- Holds 96 PCR tubes of 0.2 mL while a robot fills them.
- Nest: takes the standard footprint of 127.76 x 85.48 mm. Rails beside it are 10 mm high, and springs press the block against two sides.
- Tubes stand in 12 x 8 places at 9 mm pitch. The first is 14.38 mm from the short side and 11.24 mm from the long side.
- Tube bodies taper by 17° in all and rest where they measure 5.6 mm across.
- The block is lowered past spring clips and lifted out by hand.
- Washed, wiped with 70% ethanol, irradiated with UV, sometimes autoclaved.
- 300 a year.

Autoclaving and UV rule out most cheap plastics, and the tubes need accurate seats. I mill the block from aluminium, tumble it to take off sharp edges and anodise it.

Its outline is the standard footprint with 3.2 mm corners. The height is 13 mm, so 3 mm stands above the rails for the fingers. A 1.2 mm chamfer round the bottom leads it past the clips.

Each well is a 17° cone, 5.6 mm at the mouth and 10 mm deep, so the tube is held along its wall. The cone ends in a 2.6 mm hole through the bottom, which lets wash water drain. Between mouths 3.4 mm of metal remains. The front edge has a small notch underneath, 17 mm wide. The finished block weighs about 340 g.

The part in CadQuery (millimetres):

```python
"""Well block."""

import math
import cadquery as cq

SBS, SBS_R, WELL_PITCH = (127.76, 85.48), 3.2, 9
WELL_BLOCK_H = 13
TUBE_BLOCK_H = 25
LEAD_IN = 1.2
WELL_MOUTH = 5.6
WELL_DEPTH = 10
WELL_ANGLE = 17


def pcr_wells():
    """Cones for 0.2 mL tubes, open below."""
    tip = WELL_MOUTH / 2 - WELL_DEPTH * math.tan(math.radians(WELL_ANGLE / 2))
    well = (
        cq.Workplane("XZ")
        .polyline([(0, 0), (WELL_MOUTH / 2, 0), (tip, -WELL_DEPTH), (tip, -TUBE_BLOCK_H), (0, -TUBE_BLOCK_H)])
        .close()
        .revolve(360, (0, 0), (0, 1))
        .val()
    )
    return (
        cq.Workplane("XY")
        .rarray(WELL_PITCH, WELL_PITCH, 12, 8)
        .eachpoint(lambda loc: well.moved(loc))
    )


def sbs_block(height):
    return (
        cq.Workplane("XY")
        .box(*SBS, height, centered=(True, True, False))
        .edges("|Z")
        .fillet(SBS_R)
        .faces("<Z")
        .edges()
        .chamfer(LEAD_IN)
    )


notch = (
    cq.Workplane("XY")
    .box(17, 9, 7, centered=(True, True, False))
    .edges("|Z")
    .fillet(3.5)
    .translate((0, -SBS[1] / 2, 0))
)

wells = (
    sbs_block(WELL_BLOCK_H)
    .cut(notch)
    .cut(pcr_wells().translate((0, 0, WELL_BLOCK_H)))
)

result = wells
```
